To keep a levitated pump shaft centred, the controller must know its position in two radial directions, at two heights. Design the set of coils for one height. It sits on a laminated core 4 mm high, whose eight straight poles are 7 mm wide, 45° apart, and run from 14.75 mm radius out to a ring at 24.5 mm. The 29 mm journal inside can move 0.1 mm off centre before it lands. Measured from the core's faces, neighbouring parts leave 3.5 mm of axial room on either side, within 25 mm radius. The coils carry 20 mA, connect to one five-core cable and are potted in epoxy, in fore-vacuum. With two sets in every pump, 2,000 a year are wanted.

The coils must turn a movement of hundredths of a millimetre into a signal that heat does not shift. Opposite pairs of poles therefore work as a half bridge: warming changes both sides alike, while movement unbalances them. The two poles of a pair stand 22.5° either side of the direction that they measure, so at 0.1 mm off centre along it the gaps are 0.158 and 0.342 mm, and the midpoint ideally moves from 50% to 31.5% of the supply.

Each pole carries 100 turns of 0.16 mm copper wire, wound and impregnated. The coil is 1.5 mm thick and 4 mm long, and the copper fills a third of that section. At 20 mA a coil makes about 1 mW, so heat does not limit the wire.

The coils lie 19 to 23 mm out along the poles. There their corners clear the core's ring by about 1 mm, and adjacent coils stand about 5 mm apart.

The links between coils are laced into a ring on each face, from 21 to 22.5 mm radius. The set reaches 3 mm beyond the core on both sides, inside the 3.5 mm allowed.

The part in FreeCAD (millimetres):

```python
"""Sensor winding."""

import FreeCAD as App
import Part
from FreeCAD import Vector

EDGE = 0.5
CORE_H = 4
POLE_COUNT = 8
POLE_TOOTH = 7
COIL_OUT = 23
LINK = 1.5
SENSOR_BUILD = 1.5
SENSOR_COIL_L = 4
LINK_R = COIL_OUT - EDGE

build = SENSOR_BUILD
length = SENSOR_COIL_L

# One coil, on the +x side, with its corners rounded along x
width = POLE_TOOTH + 2 * build
coil = Part.makeBox(length, width, CORE_H + 2 * build, Vector(COIL_OUT - length, -width / 2, -build))
coil = coil.makeFillet(build, [e for e in coil.Edges if e.BoundBox.XLength > length / 2])
coil = coil.cut(Part.makeBox(length + 2, POLE_TOOTH, CORE_H, Vector(COIL_OUT - length - 1, -POLE_TOOTH / 2, 0)))
coils = [coil.rotated(Vector(0, 0, 0), Vector(0, 0, 1), 360 * k / POLE_COUNT) for k in range(POLE_COUNT)]

# The rings that link the coils, below and above
base = Vector(0, 0, -build - LINK)
link = Part.makeCylinder(LINK_R, EDGE + LINK, base).cut(Part.makeCylinder(LINK_R - LINK, EDGE + LINK, base))
upper_link = link.mirror(Vector(0, 0, CORE_H / 2), Vector(0, 0, 1))

winding = link.multiFuse(coils + [upper_link]).removeSplitter()

result = winding
Part.show(result)
```
